A survey drone's equipment is reached through one long lid in its back. Satellite and radio antennas sit directly under that lid.

- The lid continues the fuselage's surface above a flat seat that rises 4° aft. Distances count along the seat from the aircraft's datum.
- The surface leaves the seat at about 82 and returns to it at about 1,362 mm. At 520, 720 and 910 it is about 275, 298 and 280 mm wide at the seat. It rises some 90 mm at most.
- Leave 0.8 mm over the seat.
- A 22 mm push button comes through on the centre line at 1,304. The fuel bay below breathes through a 5 mm hole at 905.
- A sealing strip pushes up with 72 N in all, held by seven hooks on a rim inside the lid.
- Outdoors, in sun and rain; lifted off by hand. 60 a year.

Carbon would be the light choice, but it would blind the antennas, so this lid is glass cloth. It is laid in epoxy in a mould, which suits 60 a year of a double-curved shape 1.27 m long.

A lid this long on seven hooks must stay straight between them, or the seal leaks. I make it a sandwich: 0.4 mm of cloth outside, 3 mm of rigid foam and a 0.3 mm lining, with a thin film of resin between the layers. The middles of the two cloths then lie 3.45 mm apart, which makes the wall about 70 times as stiff in bending as the same cloths laid together.

All three layers follow the fuselage's surface at their own depth and end on one plane, 0.8 mm above the seat. The button gets a 23 mm hole, which leaves 0.5 mm all round. The breather is a plain 5 mm hole. Both are drilled square to the seat through all layers.

The model, in CadQuery:

```python
"""Hatch: its outer cloth, or with layer = 1 its foam and with layer = 2 its lining. The cloth is glass, so that the antennas look through it."""

import math
import cadquery as cq

OUTER = 0
FACE, LINING, RESIN = 0.4, 0.3, 0.05  # three plies of 160 g/m2 glass cloth outside, three of 120 g/m2 inside, and the epoxy between two layers
BODY_LAYUP = (FACE, 3, LINING)
NOSE_Y = 20
TAIL_Y = 1750
NOSE_Z = 359
FUSELAGE = (
    (0, 0, NOSE_Z, NOSE_Z, NOSE_Z, 2, 2, 0),
    (40, 47, 307, 348, 394, 2, 2.1, 0),
    (200, 110, 259, 321, 446, 2, 2.5, 0),
    (500, 169, 205, 318, 521, 2.05, 2.9, 0.02),
    (890, 172, 223, 368, 532, 2.2, 3.3, 0.08),
    (1330, 120, 247, 401, 493, 2.3, 3.2, 0.1),
    (TAIL_Y - NOSE_Y, 86, 270, 405, 446, 2.8, 2.8, 0.06),
)
RIDGE = 0.03  # draft of back and belly from the centre plane
HATCH_BREATHER = (0, 905, 5)  # x, y and size of the air hole over the fuel bay
CREST_Y = 760
HATCH_Z = 397
HATCH_SLOPE = 4
HATCH_GAP = 0.8
BUTTON_Y = 1304
BUTTON_D = 22


def fair(rows):
    """A function of the root of the distance from the nose that runs smoothly (a natural cubic spline) through the rows."""
    knots = [math.sqrt(r[0]) for r in rows]
    steps = [b - a for a, b in zip(knots, knots[1:])]
    columns = list(zip(*rows))[1:]
    bends = [[0.0] * len(rows) for _ in columns]
    for v, m in zip(columns, bends):
        for _ in range(40):
            for i, (a, b) in enumerate(zip(steps, steps[1:]), 1):
                m[i] = (6 * ((v[i + 1] - v[i]) / b - (v[i] - v[i - 1]) / a) - a * m[i - 1] - b * m[i + 1]) / (2 * (a + b))

    def at(s):
        i = min(max(sum(k <= s for k in knots) - 1, 0), len(steps) - 1)
        t = (s - knots[i]) / steps[i]
        return [(1 - t) * v[i] + t * v[i + 1] - steps[i] ** 2 * t * (1 - t) * ((2 - t) * m[i] + (1 + t) * m[i + 1]) / 6 for v, m in zip(columns, bends)]

    return at


def rim_point(row, angle):
    """x and z on a section: 0 is its left flank, 90 its back."""
    half, belly, mid, back, above, below, lean = row
    c, s = math.cos(math.radians(angle)), math.sin(math.radians(angle))
    high, n = (back - mid, above) if s > 0 else (mid - belly, below)
    r = (abs(c) ** n + abs(s) ** n) ** (-1 / n)
    return (half - lean * high * r * abs(s)) * r * c, mid + (high - RIDGE * half * r * abs(c)) * r * s


def depths(layup, layer):
    """How far the two faces of a layer lie under the outside."""
    start = sum(layup[:layer]) + layer * RESIN
    return start, start + layup[layer]


def spline(points):
    return cq.Edge.makeSpline([cq.Vector(*p) for p in points], parameters=list(range(len(points))))


def fuselage(inset=0.0, count=26):
    """A body along Y from its round nose, or the room inset under it."""
    at = fair(FUSELAGE)
    first, last, rings = 0.3, math.sqrt(FUSELAGE[-1][0]), []
    for k in range(count):
        s = first + (last - first) * k / (count - 1)
        half, belly, mid, back, *rest = at(s)
        rates = [(b - a) / (0.04 * s) for a, b in zip(at(s - 0.01), at(s + 0.01))]
        steep = max((rates[3] - rates[1]) / 2, 0)
        shift = inset * steep / math.hypot(1, steep)
        under = [inset * math.hypot(1, r) - shift * r for r in (rates[0], -rates[1], rates[3])]
        row = (half - under[0], belly + under[1], mid + (under[1] - under[2]) / 2, back - under[2], *rest)
        points = [(x, NOSE_Y + s * s + shift, z) for x, z in (rim_point(row, 9 * j) for j in range(41))]
        rings.append(cq.Wire.assembleEdges([spline(points[:21]), spline(points[20:])]))
    return cq.Solid.makeLoft(rings)


HATCH_AT = cq.Location((0, 0, HATCH_Z), (1, 0, 0), HATCH_SLOPE)

layer = OUTER

outside, inside = depths(BODY_LAYUP, layer)

# from the aircraft's frame to the seat's, with z = 0 on the seat
to_seat = HATCH_AT.inverse

openings = (
    cq.Workplane("XY")
    .moveTo(0, BUTTON_Y)
    .circle((BUTTON_D + 1) / 2)
    .moveTo(*HATCH_BREATHER[:2])
    .circle(HATCH_BREATHER[2] / 2)
    .extrude(120)
)

result = (
    cq.Workplane("XY")
    .box(400, 1500, 120, centered=(True, True, False))
    .translate((0, CREST_Y, HATCH_GAP))
    .intersect(cq.Workplane(obj=fuselage(outside).moved(to_seat)))
    .cut(cq.Workplane(obj=fuselage(inside).moved(to_seat)))
    .cut(openings)
)
```
